Design the hand lever that frees one wheel brake of a power wheelchair, so that a helper can push it.

All positions are from the pivot axis, with the lever at rest and pointing outboard:
- Pivot: a 7 mm shoulder, with 14 mm spring washers that press on the lever's face and hold it by 1.4 N m.
- A fixed 4 mm pin, 12 mm outboard and level, must limit the swing to 35° upward.
- The brake wire runs level, 13 mm below the pivot, and comes from inboard. The lever must draw it 8 mm. Its pull rises to 75 N.
- The wire ends in a press-in nipple with a 5 mm shank.
- A plastic grip has a pocket 10.2 mm wide and 3.2 mm thick, from 33 to 68 mm outboard.
- A cover stands 18 mm inboard.

Used outdoors; 40 needed yearly.

Everything happens in one plane, so the lever is a flat 3 mm S355 blank, laser-cut, tumbled, zinc-plated 8 µm thick and passivated black. Blackening alone would soon rust outdoors, and the pivot with it. The thickness and the 10 mm wide arm follow from the grip's pocket.

The nipple's hole lies 3 mm inboard of the pivot and 13 mm below it, a radius of 13.3 mm. Over 35° it moves from 3 mm inboard to 5 mm outboard, which is the 8 mm required, and its height changes by less than 1 mm. It is reamed to 5 mm after plating, for the press fit.

An arc slot, 4.2 mm wide on a 12 mm radius, runs over the fixed pin and stops the lever at both ends. No separate stops are needed.

The wire's 75 N × 13.3 mm is 1.0 N m, less than the washers' 1.4, so the lever stays where it is put. Moving it takes 2.4 N m, or 48 N at 50 mm.

The part in build123d (millimetres):

```python
"""Release lever."""

import math
from functools import cache
from build123d import *

RELEASE_RANGE = 35
RELEASE_STOP_R = 12
RELEASE_T = 3
RELEASE_NIPPLE = (-3, -13)
NIPPLE_D = 5
CUT = Mode.SUBTRACT
CENTRE = [(0, 0)]


def polar(r, angle, about=(0, 0)):
    return about[0] + r * math.cos(math.radians(angle)), about[1] + r * math.sin(math.radians(angle))


def outline(*corners):
    """A polygon; a corner with a third number is rounded to that radius."""
    points, runs = [Vector(c[:2]) for c in corners], []
    for k, (corner, point) in enumerate(zip(corners, points)):
        if len(corner) == 2:
            runs.append([point])
            continue
        back, on = (points[k - 1] - point).normalized(), (points[(k + 1) % len(points)] - point).normalized()
        half, r = math.acos(back.dot(on)) / 2, corner[2]
        runs.append([point + back * (r / math.tan(half)), point + (back + on).normalized() * (r / math.sin(half) - r), point + on * (r / math.tan(half))])
    with BuildSketch() as sketch:
        with BuildLine():
            for k, run in enumerate(runs):
                if (run[0] - runs[k - 1][-1]).length > 1e-6:
                    assert (run[0] - runs[k - 1][-1]).dot(points[k] - points[k - 1]) > 0, f"no room for the radius at {corners[k]}"
                    Line(runs[k - 1][-1], run[0])
                if len(run) == 3:
                    ThreePointArc(*run)
        make_face()
    return sketch.sketch


def arc_slot(r, start, sweep_by, width, about=(0, 0)):
    with BuildSketch() as sketch:
        with BuildLine():
            for side in (-1, 1):
                CenterArc(about, r + side * width / 2, start, sweep_by)
            for angle, way in ((start, -90), (start + sweep_by, 90)):
                ThreePointArc(polar(r - width / 2, angle, about), polar(width / 2, angle + way, polar(r, angle, about)), polar(r + width / 2, angle, about))
        make_face()
    return sketch.sketch


def prism(sketch, z0, z1, plane=Plane.XY, mode=Mode.ADD):
    extrude(plane.offset(z0) * sketch, amount=z1 - z0, dir=plane.z_dir, mode=mode)


def rods(d, z0, z1, at=CENTRE, plane=Plane.XY, mode=Mode.ADD):
    with BuildSketch() as sketch:
        with Locations(*at):
            Circle(d / 2)
    prism(sketch.sketch, z0, z1, plane, mode)


def holes(d, z0, z1, at=CENTRE, plane=Plane.XY):
    rods(d, z0, z1, at, plane, CUT)


@cache
def make_release_lever():
    with BuildPart() as lever:
        prism(outline((-9, -19, 5), (2, -19, 5), (8, -13, 4), (25, -13, 4), (30, -5, 3), (68, -5, 2), (68, 5, 2), (30, 5, 4), (26, 10, 4), (-9, 10, 6)), 0, RELEASE_T)
        holes(7.3, 0, RELEASE_T)
        prism(arc_slot(RELEASE_STOP_R, 0.5 - RELEASE_RANGE, RELEASE_RANGE - 1, 4.2), 0, RELEASE_T, mode=CUT)
        holes(NIPPLE_D, 0, RELEASE_T, [RELEASE_NIPPLE])
    return lever.part


result = make_release_lever()
```
